Two of a toy drone's four rotors turn anticlockwise seen from above, each straight on a motor shaft 0.8 mm thick that stands 5 mm out of the motor's end face. Each must give about 0.10 N of lift at 32,000 rpm from 0.4 mN m, run up to 41,000 rpm, and not slip when a blocked motor pulls with 2 mN m. Measured from that end face, a fixed collar 8 mm across rises 1.1 mm round the shaft; the nearest fixed wall is 19.5 mm from the shaft's axis and the next shaft 45.4 mm away. Blades will strike curtains and fingers. The yearly need is 600,000.

Blades that get hit should bend and spring back, so I mould the propeller in polypropylene. Two blades span 35 mm and leave 2 mm to the wall. The pitch falls from 27° near the hub to 12° at the tip, because the tip moves faster through the air, and the chord is widest, 6.5 mm, about halfway out. The section is a plate with 7% camber, 0.72 mm thick in the middle so that it fills, running out to edges of 0.22 mm where the mould's halves meet.

The hub is 3.7 mm across and 5 mm high. Its blind bore takes 3.4 mm of shaft, which leaves the foot 0.5 mm above the collar. A round bore in PP would need a very close size, so this one is 0.9 mm with three flats that lie 0.35 mm from the axis and give way as the shaft goes in. Their grip at 2 mN m is to be tested.

The model, in CadQuery:

```python
"""Propeller CCW. z = 0 is the hub's foot, 1.6 mm above the motor's end face.
MOTOR_Z and PROP_Z are heights of motor and hub above the floor on which the drone stands."""

import math
import cadquery as cq

MOTOR_L = 15.0
MOTOR_Z = 5.8
SHAFT_OUT = 5.0
PROP_R, PROP_Z = 17.5, 22.4
PROP_HUB_D, PROP_HUB_H = 3.7, 5.0
PROP_BORE, PROP_GRIP = 0.9, 0.7  # the bore clears the shaft, and three flats in it grip it
BLADE_T, BLADE_TIP_T = 0.72, 0.4  # the middle of a blade is as thick as PP needs to fill it
BLADE_EDGE, BLADE_TAPER = 0.22, 1.2   # both edges run out over that width to the land on which the mould's halves meet
BLADE_CAMBER = 0.07              # as a share of the chord
BLADE = [(1.0, 2.9, 30, 2.2), (3.0, 4.2, 27, 2.1), (6.0, 6.0, 23, 2.0), (9.0, 6.5, 20, 2.0),
         (12.0, 6.0, 17, 2.3), (15.0, 4.6, 14, 2.8), (16.6, 3.0, 13, 3.1), (PROP_R, 1.4, 12, 3.3)]
MOTOR_TOP = MOTOR_Z + MOTOR_L


def polar(r, angle):
    """x and y of a point r along the spoke at that angle."""
    return r * math.cos(math.radians(angle)), r * math.sin(math.radians(angle))


def camber_line(chord, angle, height):
    """Trailing edge, middle and leading edge of a blade's section, as (y, z)."""
    y, z = polar(chord / 2, angle)
    return (-y, height - z), (0, height + BLADE_CAMBER * chord), (y, height + z)


def blade_section(r, chord, angle, height):
    """A cambered plate whose two faces curve in to a thin edge at each end."""
    camber = cq.Edge.makeThreePointArc(*(cq.Vector(r, y, z) for y, z in camber_line(chord, angle, height)))
    taper, half = min(BLADE_TAPER / chord, 1 / 3), (BLADE_T if r < PROP_R else BLADE_TIP_T) / 2
    land = cq.Vector(0, 0, BLADE_EDGE / 2)
    start, end = camber.positionAt(0), camber.positionAt(1)
    edges = []
    for side in (1, -1):
        points = [camber.positionAt(u) + cq.Vector(1, 0, 0).cross(camber.tangentAt(u)) * (side * half)
                  for u in (taper, 0.5, 1 - taper)]
        back = cq.Edge.makeThreePointArc(*points)
        edges += [
            back,
            cq.Edge.makeTangentArc(points[0], back.tangentAt(0) * -1, start + land * side),
            cq.Edge.makeTangentArc(points[2], back.tangentAt(1), end + land * side),
        ]
    for point in (start, end):
        edges.append(cq.Edge.makeLine(point - land, point + land))
    return cq.Wire.assembleEdges(edges)


def make_propeller_ccw():
    r, top = PROP_HUB_D / 2, (PROP_HUB_D / 2 - 0.1, PROP_HUB_H)
    blade = cq.Workplane(obj=cq.Solid.makeLoft([blade_section(*row) for row in BLADE]))
    outline = (
        cq.Sketch()
        .polygon([(0, 0), (r - 0.04, 0), (r, BLADE[0][3]), top, (0, PROP_HUB_H), (0, 0)])
        .vertices(">XY")
        .fillet(1.1)
        .reset()
    )
    propeller = (
        cq.Workplane("XZ")
        .placeSketch(outline)
        .revolve(360, (0, 0, 0), (0, 1, 0))
        .union(blade)
        .union(blade.rotate((0, 0, 0), (0, 0, 1), 180))
    )
    # blind bore with three flats, and its lead-in
    depth = MOTOR_TOP + SHAFT_OUT - PROP_Z
    bore = (
        cq.Workplane("XY")
        .circle(PROP_BORE / 2)
        .extrude(depth)
        .intersect(cq.Workplane("XY").polygon(3, 2 * PROP_GRIP).extrude(depth))
    )
    lead_in = cq.Solid.makeCone(PROP_BORE / 2 + 0.15, PROP_GRIP / 2 - 0.1, 0.5)
    return propeller.cut(bore).cut(cq.Workplane(obj=lead_in))


result = make_propeller_ccw()
```
